We need the insulating body of a 36 kV outdoor transformer bushing, 20,000 a year. Heights are from the seat on the tank gasket.

- **Below:** it passes a 74 mm tank hole into hot oil, no deeper than 90 mm.
- **Flange:** four M10 studs on a 123 mm circle surround it. Beside each, a clamp nose reaches in to 47.5 mm from the axis and presses down with 7.5 kN on a face sloping 15°. The clamps' legs clear a flange of 111.6 mm, and the ring that holds them slips over it from below with a 112 mm bore.
- **Inside:** a stem with a 38 mm collar is drawn up from below. Its bush, 21.9 mm across, tapers 0.6° a side over 29 mm and has two keys, 26 mm across and 4.5 mm wide. Air must escape past them.
- **Top:** a rubber ring seals on a 45° cone with a 34 mm mouth.

Creepage is at least 576 mm, within 450 mm of height and 175 mm diameter. The line pulls 500 N sideways at 497 mm. Our kilns hold sizes only to 3%.

Rain, oil and 36 kV on one body point to glazed porcelain. It is turned and slotted green from an extruded blank, then fired; only the seats, top and neck bore are ground.

The 108 mm collar fires out at 111.2 mm at most, just inside the 111.6 mm that the clamps' legs clear. The 68 mm tail reaches 70 mm and still enters the hole. The 40 mm bore shrinks to 38.8 mm at worst and passes the stem's collar.

Four sheds of 158 to 152 mm on a 78 mm trunk give about 620 mm of creepage; three would give about 560 mm. The line pull puts 236 Nm on the trunk's foot, only 5.5 MPa with a 19 mm wall.

The neck is 35 mm long: 29 mm for the bush and 6 mm for the cone. Its slots, 29 by 6 mm, take the keys with room left for air.

CAD program (CadQuery, mm):

```python
"""Insulator. Heights are from the end of the tail; the seat on the tank gasket is at COLLAR_Z, 76 mm up."""

from math import radians, tan
import cadquery as cq

HEIGHT, TRUNK_D, NECK_D = 478, 78, 42
SHEDS, SHED_Z, SHED_PITCH = 4, 167, 88
SHED_D, SHED_STEP = 158, 2  # the lowest shed; each one above is a step smaller
SHED_SLOPE, SHED_RIM, SHED_BLEND = 24, 6, 12
LIP_W, SHED_RECESS = 9, 2.5  # the drip lip under each shed
FLARE_D, FLARE_BLEND = 60, 50  # where the neck meets the top shed
COLLAR_D, COLLAR_Z, COLLAR_H = 108, 76, 20  # DIN 42531: collar 111 at most
SHOULDER_SLOPE, COLLAR_TAPER = 15, 1.5  # the side has the draft of the clamping pieces' legs
TAIL_D, TAIL_RIBS, RIB_PITCH, RIB_DEPTH = 68, 5, 13, 4.5  # DIN 42531: passes a tank hole of 74
BORE_D, NECK_BORE, NECK_LENGTH = 40, 22, 35  # the neck is ground: its bore, and its length from the shoulder
SLOT_SPAN, SLOT_W = 29, 6  # right through the neck, for the bush's keys and to let the air up
SEAT_D, SEAT_SLOPE = 34, 45  # the cone that wedges the rubber ring onto the stem
LINER_DRAFT = 0.6


def rise(run, angle):
    return run * tan(radians(angle))


def outline(corners):
    """A face from its corners: (x, y), or (x, y, radius) where the corner is rounded."""
    points = [corner[:2] for corner in corners]
    shape = cq.Sketch().polygon(points + points[:1])
    for x, y, radius in (corner for corner in corners if len(corner) == 3):
        shape = shape.reset().vertices(cq.selectors.NearestToPointSelector((x, y, 0))).fillet(radius)
    return shape.reset()


def turned(corners):
    """A solid of revolution about z, from the corners (r, z) of its half section."""
    return cq.Workplane("YZ").placeSketch(outline(corners)).revolve(360, (0, 0, 0), (0, 1, 0))


def seat_depth(d):
    """How deep a gasket seat is at the diameter d."""
    return rise((SEAT_D - d) / 2, SEAT_SLOPE)


def shoulder_z(r):
    """The height of the collar's sloping shoulder at the radius r."""
    return COLLAR_Z + COLLAR_H + rise(collar_r(COLLAR_Z + COLLAR_H) - r, SHOULDER_SLOPE)


def collar_r(z):
    """The radius of the collar's side at the height z."""
    return COLLAR_D / 2 - rise(z - COLLAR_Z, COLLAR_TAPER)


def neck_r(z):
    """The radius of the neck's bore at the height z; it has the bush's draft."""
    return NECK_BORE / 2 - rise(z - HEIGHT + NECK_LENGTH, LINER_DRAFT)


def insulator_section(stock=0):
    """Up the outside and down the bore; stock is left on the faces that are ground."""
    trunk, tail, top, shoulder = TRUNK_D / 2, TAIL_D / 2, HEIGHT + stock, HEIGHT - NECK_LENGTH
    corners = [(BORE_D / 2, 0, 2), (tail, 0, 4)]
    for i in range(1, TAIL_RIBS + 1):
        z = i * RIB_PITCH
        corners += [(tail, z - RIB_DEPTH, 4), (tail - RIB_DEPTH, z, 3), (tail, z + RIB_DEPTH, 4)]
    corners += [(tail, COLLAR_Z - stock, 2), (COLLAR_D / 2, COLLAR_Z - stock, 1.5),
                (collar_r(COLLAR_Z + COLLAR_H), COLLAR_Z + COLLAR_H, 2), (trunk, shoulder_z(trunk), 8)]
    for i in range(SHEDS):
        r, z = (SHED_D - i * SHED_STEP) / 2, SHED_Z + i * SHED_PITCH
        under, edge = z - SHED_RIM, z + SHED_RIM - 2
        corners += [(trunk, under + SHED_RECESS, 5), (r - LIP_W - 2 * SHED_RECESS, under + SHED_RECESS, SHED_RIM),
                    (r - LIP_W, under, SHED_RIM), (r, under, SHED_RIM), (r, edge, SHED_RIM)]
        root, blend = (trunk, SHED_BLEND) if i < SHEDS - 1 else (FLARE_D / 2, FLARE_BLEND)
        corners.append((root, edge + rise(r - root, SHED_SLOPE), blend))
    low, high = (neck_r(z) - stock / 2 for z in (shoulder, HEIGHT - seat_depth(NECK_BORE)))
    return corners + [(NECK_D / 2, top, 2), (SEAT_D / 2, top), (high, top - seat_depth(2 * high)), (low, shoulder, 1), (BORE_D / 2, shoulder, 1)]


stock = 0

slot = (
    cq.Workplane("XY", origin=(0, 0, HEIGHT - NECK_LENGTH))
    .rect(SLOT_SPAN, SLOT_W)
    .extrude(NECK_LENGTH)
    .edges("|Z")
    .fillet(1)
)

insulator = turned(insulator_section(stock)).cut(slot)

result = insulator
```
